At the foot of a wrapping robot's mast, the lift chain turns round an idler sprocket. This part holds the idler at the right distance from the wall.

- Datum: the wall's inner face, 3 mm steel, with an upright slot 13 mm wide and 34 mm long for adjustment.
- An M12 bolt passes through idler, spacer and slot, and clamps them with up to 40 kN.
- The idler's fixed hub, 24 mm across, starts 21.96 mm from the wall. The sprocket turns on it; its boss, 53 mm across, starts 3 mm farther out.
- Chain pull on the idler: up to 2.4 kN, along the slot.
- The spacer must touch nothing that turns.
- Indoors, chain oil. 300 a year.

The two ends have opposite needs. At the wall the spacer must bridge a 13 mm slot, so it is 31 mm across and, inside its 0.5 mm chamfer, bears on 8.5 mm of steel at each side. At the idler it may touch only the fixed hub, so the last 4 mm are turned down to 22 mm, inside the hub's 24. The wide part then stays 7 mm from the turning sprocket.

The length is 21.96 mm and the bore 12.5 mm for the M12 bolt. The nose's face has the least area: at least 237 mm², even if the bore's mouth is broken to 13.5 mm. A clamp of 40 kN puts at most 169 MPa on it, which this steel bears.

I turn it from free-cutting bar and zinc plate it. The nose's outer edge stays sharp, to keep its bearing face wide.

The part in build123d (millimetres):

```python
"""Idler spacer."""

import math
from build123d import *

def sin(degrees):
    return math.sin(math.radians(degrees))


def tan(degrees):
    return math.tan(math.radians(degrees))


def outline(corners):
    """A face inside corners (x, y) or (x, y, radius)."""
    points = [Vector(c[0], c[1]) for c in corners]
    edges, ends = [], []
    for k, (corner, point) in enumerate(zip(corners, points)):
        radius = corner[2] if len(corner) > 2 else 0
        back, on = (points[k - 1] - point).normalized(), (points[(k + 1) % len(points)] - point).normalized()
        half = back.get_angle(on) / 2
        ends.append((point + back * (radius / tan(half)), point + on * (radius / tan(half))))
        if radius:
            edges.append(Edge.make_three_point_arc(ends[-1][0], point + (back + on).normalized() * (radius / sin(half) - radius), ends[-1][1]))
    edges += [Edge.make_line(a[1], b[0]) for a, b in zip(ends, ends[1:] + ends[:1]) if (a[1] - b[0]).length > 1e-6]
    face = Face(Wire(edges))
    return face if face.normal_at().Z > 0 else -face


def spin(profile, mode=Mode.ADD):
    """Revolves corners (radius, z) about Z."""
    revolve(Plane.XZ * outline(profile), Axis.Z, mode=mode)


def stepped(outside, bore=(), start=0, lead=0.5):
    """The half section of a round piece from its steps (diameter, length) up Z. Ends and mouths have a lead-in; a step (diameter, length, 0) stays sharp."""
    def flank(steps, out):
        points, z = [], start
        for k, (d, length, *own) in enumerate(steps):
            c = min(own[0] if own else lead, length / 3)
            for near, height, way in ((k - 1, z, 1), (k + 1, z + length, -1)):
                free = c and (not 0 <= near < len(steps) or (d - steps[near][0]) * out > 2.4 * c)
                points += [(d / 2 - out * c, height), (d / 2, height + way * c)][::way] if free else [(d / 2, height)]
            z += length
        return points
    length = sum(step[1] for step in outside)
    points = flank(outside, 1) + (flank(bore, -1)[::-1] if bore else [(0, start + length), (0, start)])
    return [p for k, p in enumerate(points) if p != points[k - 1]]


SHEET = 3.04
MAST_FRONT = 88
MAST_IN = MAST_FRONT + SHEET
CHAIN_X = 122

length = CHAIN_X - 9 - MAST_IN
with BuildPart() as spacer:
    spin(stepped([(31, length - 4), (22, 4, 0)], [(12.5, length, 0)]))

result = spacer.part
```
